The nose of our battery vehicle needs at least 27 kg of dead weight on its deck, above the steered wheels. It is to be three identical pieces that one fitter can lift in by hand: 450 a year.

Datum: the steering pivot's axis, at the deck.
- A 45 mm slotted nut sits on the axis and must stay reachable with its spanner.
- Two 12 mm sensors stand up through the deck on the centreline, 68 and 98 ahead.
- The hood's nose is 121 ahead, outside half-width 242 there, its sides opening by 16° each toward the rear. Tabs and screws reach 8 mm inside it.
- The battery tray starts 35 behind.
- The deck has two M8 threads, 45 ahead and 170 to each side. The bolts allow a stack of 62 mm.

Weight in a low, tapering space calls for solid steel plate that follows the hood. Each piece is 20 mm S235, laser cut and powder coated. Three make 60 mm, inside the bolts' reach.

The plate runs from 109 ahead of the pivot to 29 behind. It is 462 mm wide at the front and 541 at the rear, keeping 14 mm inside the hood's sides and 12 behind its nose, clear of its tabs and screws. The area left is about 63,900 mm², so each weighs 10 kg and the set 30.

Two notches open from the edges. The rear one is 70 wide and rounded about the pivot, leaving 12.5 mm round the nut for the spanner. The front one is 24 wide and clears both sensors by 6 mm at the sides. A 22 mm bridge joins the halves between them. The bolt holes are 10 mm, so three stacked plates still line up.

The part in OpenSCAD (millimetres):

```openscad
// Ballast plate.
//
// x runs to the rear, y to the right, z up from the plate's underside. The steering pivot's axis stands at x = -690, y = 0.

$fn = 96;

HALF_WIDTH = 346;
KINK_X = -449;
NOSE_X = -811;
FACET = 16;  // the flanks turn in by this ahead of the kink
BALLAST_T = 20;
BALLAST_BOLTS = [[-735, -170], [-735, 170]];
PIVOT_X = -690;
CORNER_RS = [68, 98];
BATTERY = [175, 410, 225];
BATTERY_X = -476;

// An outline that is symmetric about x, from its half.
function both_sides(half) = [
    each half,
    for (i = [len(half) - 1 : -1 : 0]) [half[i].x, -half[i].y]
];

// Half the body's width at x on the front flanks, or that far inside them.
function half_width(x, inside = 0) =
    HALF_WIDTH - inside / cos(FACET) - (KINK_X - x) * tan(FACET);

module slot(centre, length, width) {
    translate(centre)
        hull()
            for (side = [-1, 1])
                translate([side * (length - width) / 2, 0])
                    circle(d = width);
}

CORNERS = [for (r = CORNER_RS) [PIVOT_X - r, 0]];

front = NOSE_X + 12;
rear = BATTERY_X - BATTERY[0] - 10;
corner_r = 10;

linear_extrude(BALLAST_T)
    difference() {
        offset(r = corner_r)
            offset(delta = -corner_r)
                polygon(both_sides([
                    [front, half_width(front, 14)],
                    [rear, half_width(rear, 14)]
                ]));
        slot([PIVOT_X + 30, 0], 130, 70);  // round the pivot's nut
        for (bolt = BALLAST_BOLTS)
            translate(bolt)
                circle(d = 10);
        slot([front, 0], 2 * (CORNERS[0].x + 11 - front), 24);  // round the corner sensors
    }
```
